On the right of a robot's wrist, this piece joins a reducer's output to the housing that holds the tool, and passes on up to 3.9 kNm as the wrist bends. From the wrist centre (x forward, y left, z up, in mm), the Ø170 output ends in a flat face at y = −130 with fifteen M10 threads on Ø140 and Ø100, a Ø8 grease hole on its axis and a 10 mm pin that stands 12 mm out at x = 0, z = 70; the reducer's fixed case, Ø250, reaches out to y = −100, and the housing offers a face at y = −104 with eight M10 threads between z = −118 and −144, up to 84 either side of the middle. A flange below it begins at z = −166, all screws are reached from the right, this piece's bore for the output must line up with the housing's Ø70 bore at y = 71 to 80 when assembled, and 500 a year are needed.

Both joints face the same way, so the part can be a thick plate with a pocket. It is sand-cast in ductile iron without a core, and milled from both sides.

Its outline is a Ø208 disc that runs down into a wide foot ending at z = −160, 6 mm above the flange. It fills y = −104 to −152, which clears the fixed case by 4 mm.

A Ø170 pocket, 26 mm deep, centres the output and leaves a 22 mm floor. Fifteen class 12.9 screws at about 50 kN each hold some 5.6 kNm by friction alone, against 3.9 needed. All heads sit in counterbores 12 mm deep.

The screws' play can't line up the bores. Two 10 mm dowel holes in the foot are therefore reamed through both pieces while a mandrel holds them in line. They run through all 48 mm of the foot, so that the reamer comes in from the right and goes on into the housing. Blind holes, 13 mm deep from the housing's side, would let no reamer in once the pieces are together. The threaded hole on the axis takes a grease nipple.

CAD program (CadQuery, mm):

```python
"""Side arm."""

import math
import cadquery as cq

DRILL_POINT = 118
LEAD_IN = 0.8
EDGE_BREAK = 0.5
GREASE_D = 10
MARK = (3, 1.5)
DRAFT = 1  # of cast walls, from the parting
SMALL_DOWEL = (10, 24)


def sin(degrees):
    return math.sin(math.radians(degrees))


def cos(degrees):
    return math.cos(math.radians(degrees))


def polar(circle, angles, centre=(0, 0)):
    return [(centre[0] + circle / 2 * cos(a), centre[1] + circle / 2 * sin(a)) for a in angles]


def blind_hole(plane, origin, d, depth):
    """A drilled hole that opens toward the plane's local y."""
    tip = d / 2 / math.tan(math.radians(DRILL_POINT / 2))
    return (
        cq.Workplane(plane, origin=origin)
        .polyline([(0, 1), (d / 2, 1), (d / 2, -depth), (0, -depth - tip)])
        .close()
        .revolve(360, (0, 0), (0, 1))
    )


def zero_mark(origin):
    """A dot that lines up with one on the reducer's fixed case when the forearm is level and the tool points straight down."""
    return blind_hole("XZ", origin, *MARK)


SIDE_IN = -104
SIDE_OUT = -152
SIDE_BOTTOM = -160
J5_CARRIER_Y = -130
J5_CARRIER_SPOTS = [s for g in (30, 150, 270) for s in polar(140, (g - 17, g, g + 17)) + polar(100, (g - 12, g + 12))]
SIDE_FOOT_SPOTS = [(s * x, z) for s in (-1, 1) for x, z in ((24, -144), (56, -143), (84, -140), (82, -118))]
SIDE_SPOTS = J5_CARRIER_SPOTS + SIDE_FOOT_SPOTS
J5_DOWEL_AT, SIDE_DOWEL_SPOTS, SIDE_R, SIDE_PARTING = (0, 70), [(-70, -131), (70, -131)], 104, -127
FOOT_X, FOOT_R = 88, 14
FOOT_Z = SIDE_BOTTOM + FOOT_R


def side_arm_casting():
    # The straight sides touch the round top and the foot's corners at this angle
    lean = math.degrees(
        math.atan2(-FOOT_Z, -FOOT_X) - math.acos((FOOT_R - SIDE_R) / math.hypot(FOOT_X, FOOT_Z))
    )
    top_x, top_z = SIDE_R * cos(lean), SIDE_R * sin(lean)
    foot_x, foot_z = FOOT_X + FOOT_R * cos(lean), FOOT_Z + FOOT_R * sin(lean)
    middle = (lean - 90) / 2
    mid_x, mid_z = FOOT_X + FOOT_R * cos(middle), FOOT_Z + FOOT_R * sin(middle)

    def half(length):
        return (
            cq.Workplane("XZ", origin=(0, SIDE_PARTING, 0))
            .moveTo(top_x, top_z)
            .threePointArc((0, SIDE_R), (-top_x, top_z))
            .lineTo(-foot_x, foot_z)
            .threePointArc((-mid_x, mid_z), (-FOOT_X, SIDE_BOTTOM))
            .lineTo(FOOT_X, SIDE_BOTTOM)
            .threePointArc((mid_x, mid_z), (foot_x, foot_z))
            .close()
            .extrude(length, taper=DRAFT)
        )

    outer = half(SIDE_PARTING - SIDE_OUT)
    inner = half(SIDE_IN - SIDE_PARTING).mirror("XZ", (0, SIDE_PARTING, 0))
    return outer.union(inner).faces("<Y").edges().fillet(9)


def make_side_arm():
    seat_r, seat_depth = 170 / 2, SIDE_IN - J5_CARRIER_Y
    seat = (
        cq.Workplane("XY", origin=(0, SIDE_IN, 0))
        .polyline([
            (0, 1),
            (seat_r + LEAD_IN, 1),
            (seat_r + LEAD_IN, 0),
            (seat_r, -LEAD_IN),
            (seat_r, -seat_depth),
            (0, -seat_depth),
        ])
        .close()
        .revolve(360, (0, 0), (0, 1))
    )
    arm = side_arm_casting().faces(">Y").edges().chamfer(EDGE_BREAK).cut(seat)

    # The foot's two holes are reamed from the right, on into the housing, while a mandrel lines the bores up
    arm = (
        arm.copyWorkplane(cq.Workplane("XZ", origin=(0, SIDE_OUT, 0)))
        .pushPoints(SIDE_SPOTS)
        .cskHole(17.5, 17.5 + 2 * EDGE_BREAK, 90, depth=12)
        .pushPoints(SIDE_SPOTS)
        .hole(11)
        .pushPoints([(0, 0)])
        .hole(GREASE_D)
        .pushPoints(SIDE_DOWEL_SPOTS)
        .cskHole(SMALL_DOWEL[0], SMALL_DOWEL[0] + 2 * EDGE_BREAK, 90)
    )

    dowel_hole = blind_hole(
        "XY", (J5_DOWEL_AT[0], J5_CARRIER_Y, J5_DOWEL_AT[1]), SMALL_DOWEL[0], SMALL_DOWEL[1] / 2 + 1
    )
    return arm.cut(dowel_hole).cut(zero_mark((0, SIDE_IN - 6, SIDE_R)))


result = make_side_arm()
```
